Design the bed of a plate-sealing press. It carries both motors and the guide rods, and catches spills under the drawer. In mm: x from the middle, y back from the front seam, z up from the bench. Its top is at z 146.

- Side frames at x ±75: M4 screws at y 32, 110, 174, z 138.5.
- 12 mm rods, M5 threads in their ends, reaching down to z 142: (±38, 145).
- NEMA 17 motors, faces at z 134: lift (0, 145); drawer (−49, 68), 5 mm shaft.
- Light switches on top, M3 at x 42.5 and 61.5: y 20 and 186.
- 4 mm stop pins: (52, 14), (52, 192).
- 12 mm drain pipe from below: (12, 64).
- Cable ties, M3: above (24, 128), (24, 184); below (−35, 184).

The lift motor pushes up with 150 N while sealing, and with about 500 N either way if it stalls. Hold 40 ml, clear of the drawer motor's shaft and the front switch. 1,000 a year.

Spills decide the top face. A sump 3.5 mm deep covers about 139 cm², so it holds 49 ml even if the drain is blocked. Two lands stay at full height inside it, one round the drawer motor's shaft and one under the front switch.

The bed is milled from 12 mm 6061-T6 plate and anodised, because it needs pockets and bored seats on both faces. The sump's corners have a 5 mm radius for the cutter.

The side threads lie only 4.5 mm above the underside. That leaves 2 mm of metal between an M4 thread and the sump's floor.

Rods stand in 12 mm seats, 4 mm deep with a small lead-in, and are pulled down by M5 screws. The drain pipe fits a 12.1 mm seat, 5 mm deep.

Over the 150 mm span, a stalled lift motor gives at most 500 × 150 / 4 = 18.8 N m; the 56 mm of solid plate beside its opening sees about 14 MPa.

The part in build123d (millimetres):

```python
"""Bed. Here z = 0 is its underside, 134 mm above the bench; x and y are the brief's."""

from build123d import *

UP = (0, 0, 1)
DOWN = (0, 0, -1)
UNDER = (Align.CENTER, Align.CENTER, Align.MAX)
CUT = Mode.SUBTRACT
PITCH = {2: 0.4, 3: 0.5, 4: 0.7, 5: 0.8}
CLEAR = {2: 2.4, 3: 3.4, 4: 4.5, 5: 5.5}


def sides(*points):
    """The points, then their mirror images across the middle plane."""
    return [(s * x, *rest) for s in (1, -1) for x, *rest in points]


def corners(x, y, at=(0, 0)):
    return [(at[0] + u, at[1] + v) for u, v in sides((x, -y), (x, y))]


def facing(way, points):
    return [Location(Plane(p, z_dir=way)) for p in points]


def level(z, points, way=UP):
    return facing(way, [(x, y, z) for x, y in points])


def flanks(x, points):
    """Places on the right face, then on the left one, looking outward."""
    return [place for s in (1, -1) for place in facing((s, 0, 0), [(s * x, y, z) for y, z in points])]


frame_half = 75
plate_t = 12
frame_from = 4
frame_to = 200
bed_z = 134
edge_z = 4.5
bed_screws = [(y, bed_z + edge_z) for y in (32, 110, 174)]
frame_thread = 10
blind_thread = 6
rod_x = 38
rod_y = 145
rod_d = 12
rod_seat = 4
chamfer_wide = 0.5
rods = sides((rod_x, rod_y))
sump_half, sump_from, sump_to, sump_deep = 72, 7, 122, 3.5  # catches spills under the tray, and drains them on to the bench
motor_land, sensor_land = (-28, 47, 89), (35, 28)  # left standing in the sump: the x of its edge, then its y
drain_at = (12, 64)
drain_d = 12
drain_bore = 10
drain_seat = 5
travel = 158
tray_half = 67
module = 1
teeth = 18
rack_size = (10, 8)
pinion_r = module * teeth / 2
pinion_at = (-tray_half + rack_size[0] - module + pinion_r, 68)
vane_x = 52
vane_y = 24
vane_long = 16
drawer_switches = [(vane_x, vane_y - 4), (vane_x, vane_y + travel + 4)]
pin_d = 4
pin_hole = 3.97
drawer_stops = [(vane_x, vane_y - (vane_long + pin_d) / 2), (vane_x, vane_y + travel + (vane_long + pin_d) / 2)]
switch_holes = (-9.5, 9.5)
drawer_switch_screws = [(x + u, y) for x, y in drawer_switches for u in switch_holes]
lift_motor_screws, drawer_motor_screws = corners(15.5, 15.5, (0, rod_y)), corners(15.5, 15.5, pinion_at)  # NEMA 17
pilot_d, pilot_deep, shaft_hole = 22, 2.5, 6
bed_ties = [(24, 128), (24, 184)]
bed_ties_under = [(-35, 184)]


def holes(d, places, deep=None):
    with Locations(*places):
        Hole(d / 2) if deep is None else Cylinder(d / 2, deep, align=UNDER, mode=CUT)


def tapped(size, deep, places):
    """Blind threads, drilled three pitches deeper."""
    holes(size, places, deep)
    holes(size - PITCH[size], places, deep + 3 * PITCH[size])


def lead_ins(d, places):
    with Locations(*places):
        Cone(d / 2, d / 2 + chamfer_wide, chamfer_wide, align=UNDER, mode=CUT)


def edge_threads(screws):
    return flanks(frame_half, [(y, edge_z) for y, _ in screws])


def frame_plate(y_from, screws):
    with BuildPart() as plate:
        with BuildSketch(), Locations((0, (y_from + frame_to) / 2)):
            RectangleRounded(2 * frame_half, frame_to - y_from, 2)
        extrude(amount=plate_t)
        holes(CLEAR[5], level(0, rods))
        tapped(4, frame_thread, edge_threads(screws))
    return plate.part


def sump_outline():
    x, (motor_x, motor_from, motor_to), (sensor_x, sensor_to) = sump_half, motor_land, sensor_land
    with BuildSketch() as outline:
        Polygon((-x, sump_from), (sensor_x, sump_from), (sensor_x, sensor_to), (x, sensor_to), (x, sump_to), (-x, sump_to),
                (-x, motor_to), (motor_x, motor_to), (motor_x, motor_from), (-x, motor_from), align=None)
        fillet(outline.vertices(), 5)
    return outline.sketch


with BuildPart() as bed:
    add(frame_plate(frame_from, bed_screws))
    with BuildSketch(Plane.XY.offset(plate_t)):
        add(sump_outline())
    extrude(amount=-sump_deep, mode=CUT)
    holes(drain_bore, level(0, [drain_at]))
    holes(drain_d + 0.1, level(0, [drain_at], DOWN), drain_seat)
    holes(rod_d, level(plate_t, rods), rod_seat)
    lead_ins(rod_d, level(plate_t, rods))
    holes(pilot_d, level(0, [(0, rod_y)]))
    holes(pilot_d, level(0, [pinion_at], DOWN), pilot_deep)
    holes(shaft_hole, level(0, [pinion_at]))  # under the pinion's hub, which sheds drops
    holes(CLEAR[3], level(0, lift_motor_screws + drawer_motor_screws))
    holes(pin_hole, level(0, drawer_stops))
    tapped(3, blind_thread, level(plate_t, drawer_switch_screws + bed_ties) + level(0, bed_ties_under, DOWN))

result = bed.part
```
